- Closes the rear of a gear chamber in a crawler's lift drive and carries the lift cable's panel socket.
- Datum: the lift screw's axis, on the housing's rear face.
- The face is 70 mm wide and reaches from 42 mm below to 18 mm above the datum, where the upper box begins.
- An O-ring groove in it has its outer edge 28.5 mm to each side, 40.7 below and 16.7 above.
- M3 threads, 7 mm deep: 31.3 mm to each side, at heights −34, −12 and 10.
- The screw's end stops 0.5 mm short of the face.
- The socket screws in by M12 × 1, 6 mm long, at 20 right and 4 up.
- Lift arms pass 38.5 mm from the mid-plane.
- Test pressure inside: 1 bar. Sewage outside.
- 150 a year.

With the O-ring groove in the housing, the cover can be a flat plate. It is laser-cut from 6061, then countersunk and tapped.

The socket's thread sets the thickness: 6 mm gives six turns of M12 × 1. Pressure would ask for less. One bar on 55 × 55 mm pushes with about 305 N, or 51 N a screw, and bends the plate, which is held only by its two rows of screws, 62.6 mm apart, with about 0.75 × 0.1 × (62.6/6)² = 8.2 MPa. The inner face stays flat, as the lift screw ends 0.5 mm from it.

The plate is 71 mm wide, which leaves the arms 3 mm. Its top edge stands at 17.7 mm, so it passes under the upper box and still covers the groove by 1 mm. Six countersunk M3 × 12 screws have 6 mm of thread in the housing.

The part in CadQuery (millimetres):

```python
"""Gear cover."""

import cadquery as cq

SOCKET_M = 12
CLEARANCE = {1.6: 1.8, 2: 2.4, 2.5: 2.9, 3: 3.4, 4: 4.5, 5: 5.5}
SUNK_HEAD = 2.24  # ISO 10642, head over thread
BOX_BOTTOM = 18
HOUSING_W = 70
BELLY_BOTTOM = -42
GEAR_COVER_T = 6
DUCT_Y = 20
GEAR_COVER_SCREWS = [(y, z) for y in (-31.3, 31.3) for z in (-34, -12, 10)]
LIFT_SOCKET_AT = (DUCT_Y, 4)

width = HOUSING_W + 1
top = BOX_BOTTOM - 0.3

result = (
    cq.Workplane("YZ")
    .center(0, (BELLY_BOTTOM + top) / 2)
    .rect(width, top - BELLY_BOTTOM)
    .extrude(GEAR_COVER_T)
    .edges("|X")
    .fillet(2)
    .faces(">X")
    .workplane(origin=(0, 0, 0))
    .pushPoints(GEAR_COVER_SCREWS)
    .cskHole(CLEARANCE[3], SUNK_HEAD * 3, 90)
    .pushPoints([LIFT_SOCKET_AT])
    .hole(SOCKET_M)
)
```
